Six sliding jaws, spaced at 60°, run in this front half of a 250 mm lathe chuck, which also closes over the levers that drive them; all depths are from its front face. Each jaw has a 30.96 mm neck and a 45.5 mm flange lying 18.02 to 32.98 mm deep, and is driven from below by a 30 mm wide lever pivoting at radius 98 mm, 54 mm deep; the rear half meets it at 49 mm with a 140 mm register, 12 mm deep, a 43.92 mm plunger nose passes through, its 58 mm hub stops at 44 mm, and a 109.8 mm cover stands at 33.5 mm. From the rear half come six M10 screws at radius 88 mm, in pairs 15° apart in every other gap between the jaws, reaching to 34 mm deep, two 8 mm dowels at radius 106 mm, reaching to 23 mm, and three 12 mm stop pins at radius 59 mm, reaching to 37.5 mm. Six M6 screws at radius 47.5 mm hold the cover, an M10 safety screw put in from behind at radius 64 mm catches each jaw if its lever breaks, and grease passes from each jaw's sole to its lever's pin, 19.5 mm either side of the jaw's middle. Each jaw tips with 500 Nm, the hub can push forward with 38 kN, three M16 bolts pass through on 171.4 mm, an M10 eye lifts the chuck, it runs in coolant and grit, and 300 are made yearly.

Sliding jaws need hard guides, and a body with six slots should distort little in hardening. I turn and mill it from 42CrMo4, nitride it, then grind the guides and seats.

- **Guides:** a 31 mm neck slot gives the jaw 0.04 mm of side play. The lips overhang 7.5 mm and are 18 mm deep, to resist tipping. Each guide runs from the rim into the 110 mm cover recess, so the T-cutter can pass right through.
- **Drive openings:** 31 mm wide pockets from behind clear the levers. Smaller windows let only their heads through to the jaws, which leaves more floor under the flanges.
- **Joint:** a 139.98 mm spigot, 10 mm long, centres the halves.
- **Stop:** the ring round the 44 mm nose bore takes the 38 kN push at under 40 MPa of contact pressure.
- **Lifting:** a radial hole in the rim takes the M10 eye.

CAD program (CadQuery, mm):

```python
"""Front body."""

from math import atan2, cos, degrees, hypot, radians, sin, tan
import cadquery as cq

JAWS = [60 * i for i in range(6)]
PAIRS = [30 + 120 * i for i in range(3)]
SEAT_PLAY = 0.02
BREAK = 0.5
BODY_D = 250
SEAM_Z = -49
RIM_CHAMFER = 1
SEAM_CHAMFER = 0.2
MOUNT_CIRCLE, MOUNT_D, MOUNT_CB_D, MOUNT_CB_DEPTH = 171.4, 17.5, 26, 19  # M16, as A2-8
GUIDE_W, WAY_W, LIP_Z, WAY_Z, GUIDE_CHAMFER = 31, 46, -18, -33, 0.8
EYE_D, EYE_MOUTH, EYE_ANGLE, EYE_Z, EYE_DEPTH = 10, 11, 140, -39, 23  # M10 for a lifting eye, depth
ROOF_D = 132
ROOF_Z = -44
SPIGOT_D = 140
SPIGOT_H = 10
POCKET_W = 31
POCKET_R = 6.5
FRONT_POCKET_SPAN, POCKET_TOP_Z, WINDOW_SPAN = (28, 116), -41, (77, 111)
SCREW_AT = 88
SCREW_SPREAD = 7.5
SCREW_HOLE_DEPTH = 23
DOWEL_AT = 106
DOWEL_HOLE_D = 8.2
DOWEL_HOLE_DEPTH = 28
STOP_PIN_L = 70
STOP_PIN_AT = 59
STOP_PIN_Z = -107.5
STOP_HOLE_D = 12.2
END_ROOM = 0.5
COVER_D = 110
COVER_SCREW_AT = 47.5
COVER_H = 33.5
SAFETY_AT = 64
GREASE_D = 3
SOLE_GROOVE_Y = 19.5
PIVOT_AT = 98
NOSE_D = 44


def polar(radius, angle):
    return radius * cos(radians(angle)), radius * sin(radians(angle))


MOUNT_HOLES = [polar(MOUNT_CIRCLE / 2, a + 60) for a in PAIRS]
BODY_SCREWS = [polar(SCREW_AT, a + side * SCREW_SPREAD) for a in PAIRS for side in (-1, 1)]
COVER_SCREWS = [polar(COVER_SCREW_AT, a + 30) for a in JAWS]
DOWELS = [(0, DOWEL_AT), (0, -DOWEL_AT)]  # dowels and stop pins are evenly spaced, for balance
STOP_ANGLES = [a + 60 for a in PAIRS]
STOP_PINS = [polar(STOP_PIN_AT, a) for a in STOP_ANGLES]
PIN_FEEDS = [polar(hypot(PIVOT_AT, SOLE_GROOVE_Y), a + side * degrees(atan2(SOLE_GROOVE_Y, PIVOT_AT)))
             for a in JAWS for side in (-1, 1)]


def turned(outline):
    """Revolves an outline of (radius, z) about z."""
    return cq.Workplane("XZ").polyline(outline).close().revolve(360, (0, 0), (0, 1))


def drilled(d, depth):
    """A blind hole with its drill point."""
    return turned([(0, 0), (d / 2, 0), (d / 2, depth), (0, depth + d / 2 * tan(radians(20)))])


def lever_pockets(span, z0, z1, corner=POCKET_R):
    pocket = (
        cq.Workplane("XY")
        .box(span[1] - span[0], POCKET_W, z1 - z0, centered=(True, True, False))
        .edges("|Z").fillet(corner)
        .val()
    )
    return (
        cq.Workplane("XY", origin=(0, 0, z0))
        .polarArray(sum(span) / 2, 0, 360, len(JAWS))
        .eachpoint(lambda loc: pocket.moved(loc), True)
    )


rim, spigot, c = BODY_D / 2, (SPIGOT_D - SEAT_PLAY) / 2, RIM_CHAMFER
body = turned([(NOSE_D / 2, -COVER_H), (NOSE_D / 2, ROOF_Z), (ROOF_D / 2, ROOF_Z), (ROOF_D / 2, SEAM_Z - SPIGOT_H),
               (spigot - BREAK, SEAM_Z - SPIGOT_H), (spigot, SEAM_Z - SPIGOT_H + BREAK), (spigot, SEAM_Z),
               (rim - SEAM_CHAMFER, SEAM_Z), (rim, SEAM_Z + SEAM_CHAMFER), (rim, -c), (rim - c, 0),
               (COVER_D / 2, 0), (COVER_D / 2, -COVER_H)])

half = [(WAY_W / 2, WAY_Z), (WAY_W / 2, LIP_Z), (GUIDE_W / 2, LIP_Z),
        (GUIDE_W / 2, -GUIDE_CHAMFER), (GUIDE_W / 2 + GUIDE_CHAMFER, 0)]
way = cq.Workplane("YZ").polyline(half + [(-y, z) for y, z in reversed(half)]).close().extrude(BODY_D)
for angle in JAWS:
    body = body.cut(way.rotate((0, 0, 0), (0, 0, 1), angle))
body = (
    body.edges()
    .filter(lambda e: WAY_Z - 1 < e.Center().z < LIP_Z - 1 and hypot(e.Center().x, e.Center().y) > rim - 2)
    .chamfer(GUIDE_CHAMFER)  # mouths of the ways
)

body = body.cut(lever_pockets(FRONT_POCKET_SPAN, SEAM_Z - SPIGOT_H, POCKET_TOP_Z))
body = body.cut(lever_pockets(WINDOW_SPAN, POCKET_TOP_Z, WAY_Z))

body = (
    body.copyWorkplane(cq.Workplane("XY"))
    .pushPoints(MOUNT_HOLES).cboreHole(MOUNT_D, MOUNT_CB_D, MOUNT_CB_DEPTH)
    .pushPoints(MOUNT_HOLES).cskHole(MOUNT_CB_D, MOUNT_CB_D + 2 * BREAK, 90, MOUNT_CB_DEPTH)
    .pushPoints(COVER_SCREWS).hole(6)
    .polarArray(SAFETY_AT, 0, 360, len(JAWS)).hole(10)
)

seam = cq.Workplane("XY", origin=(0, 0, SEAM_Z))
roof = cq.Workplane("XY", origin=(0, 0, ROOF_Z))
body = body.cut(seam.pushPoints(PIN_FEEDS).circle(GREASE_D / 2).extrude(WAY_Z - SEAM_Z))
body = body.cut(
    roof.pushPoints(STOP_PINS).circle(STOP_HOLE_D / 2).extrude(STOP_PIN_Z + STOP_PIN_L + END_ROOM - ROOF_Z)
)

screw_hole = drilled(10, SCREW_HOLE_DEPTH)
for x, y in BODY_SCREWS:
    body = body.cut(screw_hole.translate((x, y, SEAM_Z)))
dowel_hole = drilled(DOWEL_HOLE_D, DOWEL_HOLE_DEPTH)
for x, y in DOWELS:  # the spigot centres the bodies; the dowels enter before the lever heads
    body = body.cut(dowel_hole.translate((x, y, SEAM_Z)))

eye = drilled(EYE_D, EYE_DEPTH).union(turned([(0, 0), (EYE_MOUTH / 2, 0), (0, EYE_MOUTH / 2)]))
body = body.cut(
    eye.rotate((0, 0, 0), (0, 1, 0), -90)
    .translate((rim, 0, EYE_Z))
    .rotate((0, 0, 0), (0, 0, 1), EYE_ANGLE)
)

result = body
```
